- Level panel in a chest of drawers. It ties two uprights together, carries a third and holds down a top board.
- Datum: left upright's inner face, and the case's front.
- The two uprights' inner faces are 626 mm apart. The left one has a housing 18.2 mm high and 6 mm deep. The right one ends level with the panel's upper face and has a rebate 6 mm deep across its head.
- Front edge: 18 mm behind the case's front. Rear edge: against the back panel, at 422 mm.
- An 18 mm upright stands on it, left face at 296 mm, its foot 6 mm below the panel's upper face. It brings down 260 N.
- The top board lies to the right of that upright and carries 200 N. Its underside has pilots for 4 mm wood screws at 379 and 579 mm across, 70 and 360 mm back.
- A wall strap's 4 mm screw comes through the back at 479 mm, at the panel's mid-height, and reaches 26.5 mm in.
- A drawer runs below, so nothing may hang down.
- Dry bedroom; 20 a year.

The housing and the rebate fix a panel 638 × 404 × 18 mm. I choose plywood, routed from sheet: it keeps its size across 404 mm, where a solid board would swell and shrink.

The standing upright gets a groove 18.2 mm wide and 6 mm deep, right through from front to back so that the cutter runs straight out. It lies almost at mid-span, and 12 mm of thickness is left under it. The upright gives 260 N × 626 mm / 4 = 41 N m and the top board about 16 N m. Over 404 × 12² / 6 = 9,700 mm³ that is 5.9 MPa, which is low for plywood.

Four 4.4 mm holes take the top board's screws from below. They are countersunk, so no head hangs over the drawer. The strap's screw has a 2.8 mm pilot, 27.5 mm deep, at mid-thickness in the rear edge.

The part in CadQuery (millimetres):

```python
"""Middle subtop. Origin at its lower front left corner: 6 mm left of the left upright's inner face, 18 mm behind the case's front."""

import cadquery as cq

T = 18  # case panels, tops and shelves
W, D = 992, 428
STEP_W = 330
X_MID = W - STEP_W
X_HIGH = X_MID - STEP_W
LIP = 18  # depth of the solid lippings on the plywood edges
DADO, FIT = 6, 0.2  # depth of the housings and their room for glue
BACK_T = 6
Y_BACK = D - BACK_T
STEP_SIDE = X_HIGH - T  # left face
LEVEL = (T, X_MID - T)  # clear span from, to
TOP_SCREW_X, TOP_SCREW_Y = (65, 265), (70, 360)  # from the left end of a step
SCREW, CLEAR, PILOT = 4, 4.4, 2.8
STRAP_PILOT = 27.5
STRAP = X_HIGH + STEP_W / 2


def on_level(x, y):
    """Place in the case (x from the left upright's outer face, y from the case's front) as the panel has it."""
    return x - LEVEL[0] + DADO, y - LIP


length, depth = LEVEL[1] - LEVEL[0] + 2 * DADO, Y_BACK - LIP
panel = cq.Workplane("XY").box(length, depth, T, centered=False)

# Housing for the step side
dado_x = on_level(STEP_SIDE + T / 2, 0)[0]
panel = panel.cut(
    cq.Workplane("XY", origin=(dado_x, depth / 2, T - DADO))
    .rect(T + FIT, depth)
    .extrude(DADO)
)

# Countersunk clearance holes for the top's screws, driven from below
top_screws = [on_level(X_HIGH + x, y) for x in TOP_SCREW_X for y in TOP_SCREW_Y]
panel = (
    panel.faces("<Z")
    .workplane(origin=(0, 0, 0))
    .pushPoints([(x, -y) for x, y in top_screws])  # y is flipped seen from below
    .cskHole(CLEAR, 2 * SCREW, 90)
)

# Pilot hole for the strap, in the back edge
strap_x, strap_y = on_level(STRAP, Y_BACK)
panel = panel.cut(
    cq.Workplane("XZ", origin=(strap_x, strap_y, T / 2))
    .circle(PILOT / 2)
    .extrude(STRAP_PILOT)
)

result = panel
```
